A duplex roller chain, stretched level over 1.48 m between the ends of a robot's sliding arm, passes above a carriage and must not sag onto it. This piece carries the chain there. Datum: the flat on top of the carriage's tube, 45 mm wide and 145 mm long in the chain's direction.

The chain's pins stand upright, and their lower ends run 30 mm above the flat along its middle. The chain weighs 2.7 kg, moves up to 800 mm at 500 mm/s, and is only lightly oiled. The air is up to 50 °C with abrasive dust. Steel must not rub on steel. Twelve a year.

The load is at most part of a 2.7 kg chain, so sliding and wear decide, not strength. Acetal slides on steel pins with little oil and is stable enough to mill to height.

The block is 80 mm long, so several pins at a pitch of 15.9 mm are always over it, and 24 mm wide, well inside the flat. Its height is 29.7 mm, which leaves 0.3 mm under the pins. Even a taut chain lies down on the pad: it weighs 18 N/m, and hung only from the arm's ends it would need 18 × 1.48² / (8 × 0.0003) N, about 16 kN, to sag no more than 0.3 mm. So the pad rubs and wears on every long stroke.

Two M5 screws, 50 mm apart, hold it. Their heads sit on 15 mm of plastic, at the bottom of counterbores 14.7 mm deep, and end almost 10 mm below the sliding face. The pad can wear a long way before a pin meets a screw. The upright corners are rounded by 6 mm. It is milled from a block, as a mould makes no sense for twelve.

The pins need a run-on. Where the chain hangs 10 mm low over 0.8 m ahead of the pad, it slopes by 4 × 10 / 800 = 0.05, so each pin hangs 0.05 × 15.9 = 0.8 mm lower than the one before it. The counterbores lie in the pins' path: a pin over one of them can hang 0.8 mm down in it, and the next then reaches the pad's end 1.6 mm too low. At square edges both would strike and catch. So both ends of the sliding face have a bevel 3 mm deep and 7 mm long, and the mouths of the counterbores a 2 mm chamfer. That leaves 1.4 mm for wear at the ends and 1.2 mm at the counterbores; bevels 2 mm deep and 1 mm chamfers would leave only 0.4 and 0.2 mm. The pad is changed once 1 mm has worn off.

The part in FreeCAD (millimetres):

```python
"""Chain pad."""

import FreeCAD as App
import Part
from FreeCAD import Vector

X, Z, O = Vector(1, 0, 0), Vector(0, 0, 1), Vector(0, 0, 0)
CLEAR = {3: 3.4, 4: 4.5, 5: 5.5, 6: 6.6, 8: 9, 10: 11, 12: 13.5, 16: 17.5, 20: 22}
COUNTERBORE = {5: 10, 6: 11, 8: 15, 10: 18, 16: 26}
COLUMN_Y = -100
LIFT_X = 140
ARM_Z = 1220
BAR_GAP = 320
UPPER_BAR = 125
CHAIN_DROP = 92
CARRIAGE = Vector(LIFT_X, COLUMN_Y, ARM_Z + UPPER_BAR - BAR_GAP / 2)
TUBE_DZ = ARM_Z - CARRIAGE.z
CHAIN_DZ = TUBE_DZ - CHAIN_DROP
BOSS_FLATS = 110
PAD_L = 80
PAD_W = 24
PAD_SCREWS = 50
PAD_LEAD = (3, 7)  # the bevels on which the pins run onto the sliding face: depth and length
PAD_MOUTH = 2  # chamfer of the counterbores, which lie in the pins' path
REACH_WIDE = 36
SLIDE_GAP = 0.3


def sunk(points, *steps):
    """Stepped holes: (diameter, depth) from the mouth inward."""
    section = [O, *[Vector(d / 2, 0, -depth) for d, depth in steps], Z * -steps[-1][1], O]
    hole = Part.Face(Part.makePolygon(section)).revolve(O, Z, 360)
    return [hole.translated(p) for p in points]


def counterbores(points, d, depth, sink):
    return sunk(points, (COUNTERBORE[d] + 2 * PAD_MOUTH, 0), (COUNTERBORE[d], PAD_MOUTH), (COUNTERBORE[d], sink), (CLEAR[d], sink), (CLEAR[d], depth))


PAD_Z = BOSS_FLATS / 2 - BAR_GAP / 2

high = CHAIN_DZ - REACH_WIDE / 2 - SLIDE_GAP - PAD_Z
(deep, long), end = PAD_LEAD, PAD_L / 2

pad = Part.makeBox(PAD_W, PAD_L, high, Vector(-PAD_W / 2, -PAD_L / 2, 0))
pad = pad.makeFillet(6, [e for e in pad.Edges if e.BoundBox.ZLength > high / 2])

for hole in counterbores([Vector(0, side * PAD_SCREWS / 2, high) for side in (-1, 1)], 5, high, high - 15):
    pad = pad.cut(hole)

for side in (-1, 1):  # the bevels; each wedge reaches as far beyond the pad's end as into it
    wedge = [
        Vector(-PAD_W, side * (end - long), high),
        Vector(-PAD_W, side * (end + long), high - 2 * deep),
        Vector(-PAD_W, side * (end + long), high + 2 * deep),
    ][::side]
    pad = pad.cut(Part.Face(Part.makePolygon(wedge + wedge[:1])).extrude(X * (2 * PAD_W)))

result = pad.removeSplitter()
Part.show(result)
```
